This conductor takes 13.56 MHz power, up to 150 W, through a vacuum wall to a live carrier plate. It runs in an insulating sleeve with a smooth bore of 10 mm, 27.7 long, whose outer face is the datum and whose inner mouth widens to 11.6 at 30° to the axis, and must seal there against one atmosphere. The carrier's rear face lies 34 inside. It is of black anodised aluminium and has an upright slot 8.1 wide and 3 deep, then a web of 4.5 with a hole of 6.6, then a well of 16 diameter and 10.5 deep for whatever holds the rod. Outside, a flat copper strap 12 wide, with a hole for M4, must lie level on the rod, centred 9 from the datum. Oxygen from the plasma can reach the inner end. The contact must stay tight without loading the sleeve. One per machine, 120 a year.

Copper carries the current with little heat, but oxygen plasma attacks it, so the rod is turned from half-hard copper and nickel plated. At 13.56 MHz the current keeps to the outer 0.02, and ordinary nickel is magnetic: it would hold the current in itself, at ten times copper's resistance or more. The plating must therefore be electroless nickel with at least 11% phosphorus, which is not magnetic, and only 0.005 to 0.008 thick, so that the copper beneath still carries nearly all the current. The rod is 9.9 in diameter and 64 long.

Metal clamps only metal. A shoulder 37 inside the datum seats on the floor of the carrier's slot, and an M6 stud of 12 passes the web and takes a conical spring washer and nut in the well. Anodising insulates, so the slot's floor must be masked or milled bare before the rod is fitted. The washer follows the copper as it settles. 3 N m on the nut pulls about 2.5 kN, or 125 N/mm² in the stud; the 10 N m usual for a steel M6 would stretch it. Two flats, 8 across, fit the slot and keep the rod from turning while the nut is tightened. The sleeve carries none of this force.

An O-ring 7 × 2 sits in a groove 2.7 wide, 12 inside the datum. Between the root of 7 and the bore of 10 it has 1.5, a squeeze of 25%. The rod goes in from the inside, outer end first, and the sleeve's widened mouth takes in the ring, 11 across, without cutting it. The outer end stands out 15 and has flats 13 long for the strap, square to the inner pair, with an M4 thread right through.

CAD program (CadQuery, mm):

```python
"""Feedthrough rod. A nut draws its shoulder onto the carrier; the strap lies on a flat of its outer end. Origin: level with the insulator's outer face."""

import cadquery as cq

SIDES = (-1, 1)
GROOVE = {1.5: (2, 1.15), 2: (2.7, 1.5), 2.5: (3.3, 1.9), 3: (4, 2.3)}  # by cord: width, depth
CASE = 500
PANEL_SET_BACK = 2
PANEL_OUT = CASE / 2 - PANEL_SET_BACK
RIM_PROUD = 8
RIM_Y = -PANEL_OUT - RIM_PROUD
CHAMBER_L = 214
CAP_Y = RIM_Y + CHAMBER_L
CAP_T = 18
CAP_SPIGOT = 2
CAP_IN, CAP_OUT = CAP_Y - CAP_SPIGOT, CAP_Y + CAP_T
CERAMIC_T = 6
CARRIER_REAR = CAP_IN - CERAMIC_T
FEED_ROD = 10
FEED_PLAY = 0.1
FEED_FLANGE_T = 8
FEED_FLATS, FEED_KEY, FEED_STUD, FEED_OUTSIDE, FEED_SEAL_IN = 8, 3, 12, 15, 12
ROD_SEAL = (7, 2)
FEED_Y = CAP_OUT + FEED_FLANGE_T
FEED_INSIDE = FEED_Y - CARRIER_REAR + FEED_KEY
STRAP_W = 12

r, groove, tip = (FEED_ROD - FEED_PLAY) / 2, ROD_SEAL[0] / 2, -FEED_INSIDE - FEED_STUD
near, far = (s * GROOVE[ROD_SEAL[1]][0] / 2 - FEED_SEAL_IN for s in SIDES)

rod = (
    cq.Workplane("XZ")
    .polyline([(0, tip), (2.3, tip), (3, tip + 0.7), (3, -FEED_INSIDE), (r, -FEED_INSIDE), (r, near), (groove, near), (groove, far), (r, far),
               (r, FEED_OUTSIDE - 0.5), (r - 0.5, FEED_OUTSIDE), (0, FEED_OUTSIDE)])
    .close()
    .revolve(360, (0, 0, 0), (0, 1, 0))
)
key_flats = (
    cq.Workplane("XY", origin=(0, 0, -FEED_INSIDE))
    .pushPoints([(s * FEED_FLATS, 0) for s in SIDES])
    .rect(FEED_FLATS, FEED_ROD)
    .extrude(FEED_KEY + 1)
)
strap_flats = (
    cq.Workplane("XY", origin=(0, 0, FEED_OUTSIDE))
    .pushPoints([(0, s * FEED_FLATS) for s in SIDES])
    .rect(FEED_ROD, FEED_FLATS)
    .extrude(-(STRAP_W + 1))
)
strap_hole = (
    cq.Workplane("XZ", origin=(0, 0, FEED_OUTSIDE - STRAP_W / 2))
    .circle(4 / 2)
    .extrude(FEED_ROD, both=True)  # M4 through
)

result = rod.cut(key_flats).cut(strap_flats).cut(strap_hole)
```
